A caster wheel on an indoor vehicle has a solid polyurethane tyre that cannot be stretched over a full rim, so the wheel is split at its mid-plane. This part is the half without bearings. The other half has a boss 43.9 mm in diameter that stands 14 mm past the mid-plane, and three holes for M5 screws on a 66 mm circle. The tyre's bore is 97 mm, it is 42 mm wide at the bead when free, and its flat sides reach out to 116 mm in diameter. The fork leg is 38 mm from the mid-plane. Each caster carries up to 316 N and is washed often. Ten are needed a year.

Ten a year do not pay for a mould, so the half is turned from acetal rod, which does not rust and takes washing.

A 44 mm bore fits over the other half's boss for its full 14 mm and centres the two. The tyre sits on a 100 mm seat, which stretches its bore by 3 mm. The flange begins 19 mm from the mid-plane and so squeezes the bead by 2 mm. It rises to 116 mm, as far as the tyre's flat side, and ends at 24 mm, 14 mm clear of the fork.

The web is 14 mm thick, with three 5.5 mm holes. Outside it a cone opens from 80 to 88 mm, so screw heads or nuts lie below the flange's edge. A wider cone, from 88 to 104 mm, would be lighter but leave only about 1.6 mm between itself and the corner of the tyre seat, too weak for the squeeze alone. With a modulus of 10 MPa for a soft polyurethane, 2 mm in 21 mm presses on the flange with 0.95 MPa, or 7.6 N per millimetre of its round. At an arm of 4 mm that would bend so thin a place at about 75 MPa, and acetal yields near 65. The narrower cone leaves 7.4 mm there, and the thinnest place is the flange itself, 5 mm thick and bent at about 7 MPa. Heads and nuts still fit: a nut's corners reach 37.6 mm from the wheel's axis, and the cone begins at 40 mm. The other half's flange is squeezed just as hard, so I ask its designer for the same cone, from 80 to 88 mm. I would load a wheel sideways to prove it before building a batch.

The model, in CadQuery:

```python
"""Caster rim."""

import cadquery as cq

CLEAR = {3: 3.4, 4: 4.5, 5: 5.5, 6: 6.6, 8: 9}

CASTER_RIM_D, CASTER_BEAD_D, CASTER_BEAD_W, CASTER_WEB = 116, 100, 19, 14
CASTER_DISH = [(80, CASTER_WEB), (88, 24)]  # a wider dish would thin the flange's root
CASTER_PILOT = 44  # the hub holds both 608 bearings, and centres the rim that clamps the tyre

bevel = 0.5
rim, bead, pilot = CASTER_RIM_D / 2, CASTER_BEAD_D / 2, CASTER_PILOT / 2
(dish_foot_d, dish_foot), (dish_top_d, dish_top) = CASTER_DISH

# The corners (r, z), anticlockwise from the foot of its outside, with its square outer corners chamfered.
half_section = [
    (bead - bevel, 0),
    (bead, bevel),
    (bead, CASTER_BEAD_W),
    (rim - bevel, CASTER_BEAD_W),
    (rim, CASTER_BEAD_W + bevel),
    (rim, dish_top - bevel),
    (rim - bevel, dish_top),
    (dish_top_d / 2, dish_top),
    (dish_foot_d / 2, dish_foot),
    (pilot + bevel, CASTER_WEB),
    (pilot, CASTER_WEB - bevel),
    (pilot, bevel),
    (pilot + bevel, 0),
]

blank = cq.Workplane("XZ").polyline(half_section).close().revolve(360, (0, 0), (0, 1))

holes = (
    cq.Workplane("XY")
    .polarArray(33, 0, 360, 3)
    .circle(CLEAR[5] / 2)
    .extrude(CASTER_WEB)
)

result = blank.cut(holes)
```
